This removable panel closes the lowest part of a clean-room cabinet's front, 389 mm wide over its plastic sides, and is wiped with the rest of the machine. Heights run up the front from the cabinet's foot: M6 bosses stand at 45 and 440 mm, 171.8 mm each side of the centre, the next panel starts at 477 mm, and its front face lies 12.7 mm before the bosses. Each screw clamps a steel bush (neck 8 mm across and 5.1 mm long, flange 15.9 by 1.5 mm) under a 6 mm high head; the panel must float 2 mm sideways, and downward from its top screws, to allow for heat and for the welded frame's errors, with 150 made a year and no money for moulds.

I rout it from 12.7 mm white polypropylene sheet, which needs neither a mould nor paint. It is 389 mm wide and runs from 2 to 475 mm, which leaves a 2 mm seam under the next panel.

The top screws decide its height. Their holes are level slots, 12 by 8.2 mm: the 8 mm neck has 2 mm each way sideways but only 0.1 mm up and down. The lower holes are 12 mm round, free by 2 mm in every direction, so the panel hangs from the top and grows downward. Over the 395 mm between the rows, a rise of 20 °C makes it grow about 1 mm more than the steel.

A 20 mm counterbore leaves 5 mm of sheet under each flange. The neck is 5.1 mm long, so the screw clamps the bush and not the plastic. Neck, flange and head add up to 12.6 mm and stay below the face. The front edges are rounded 3 mm.

CAD program (build123d, mm):

```python
"""Kick panel."""

from build123d import *

WIDTH = 389
SHELL_T = 9.5
FRONT_T = 12.7
INSIDE = WIDTH / 2 - SHELL_T
SHELL_PLAY = 0.5  # between each side and the frame
PITCH = 559  # from chamber to chamber, along the front
AXIS_S = (781, 781 + PITCH)  # the rotors' axes, up the front from its foot
PANEL_TOP, SEAM, PANEL_EDGE, PANEL_SEAT, PANEL_SINK = 254, 2, 3, 5, 20
PANEL_HOLE = 12
PANEL_SLOT_W = 8.2
TUBE = 25.4
POST_X = INSIDE - SHELL_PLAY - TUBE / 2
KICK_SCREW_S = (45, 440)
UP = (Align.CENTER, Align.CENTER, Align.MIN)


def about(size, middle=0):
    return middle - size / 2, middle + size / 2


def block(xs, ys, zs, mode=Mode.ADD):
    with Locations((sum(xs) / 2, sum(ys) / 2, sum(zs) / 2)):
        Box(xs[1] - xs[0], ys[1] - ys[0], zs[1] - zs[0], mode=mode)


def holes(d, points, z0, z1):
    with Locations(*[(x, y, z0) for x, y in points]):
        Cylinder(d / 2, z1 - z0, align=UP, mode=Mode.SUBTRACT)


def slots(points, length, width, plane, depth, angle=90):
    with BuildSketch(plane) as sketch:
        with Locations(*points):
            SlotOverall(length, width, rotation=angle)
    extrude(sketch.sketch, depth, mode=Mode.SUBTRACT)


def front_panel(y0, y1, screws):
    """It hangs in level slots on its top bushes, and grows downward over the others."""
    block(about(WIDTH), (y0 + SEAM / 2, y1 - SEAM / 2), (0, FRONT_T))
    fillet(faces().sort_by(Axis.Z)[-1].edges(), PANEL_EDGE)
    points = [(x, y) for y in screws for x in (-POST_X, POST_X)]
    slots(points[-2:], PANEL_HOLE, PANEL_SLOT_W, Plane.XY, FRONT_T, 0)
    for lower in points[:-2]:
        holes(PANEL_HOLE, [lower], 0, FRONT_T)
    holes(PANEL_SINK, points, PANEL_SEAT, FRONT_T)


with BuildPart() as p:
    front_panel(SEAM / 2, AXIS_S[0] + PANEL_TOP - PITCH, KICK_SCREW_S)

result = p.part
```
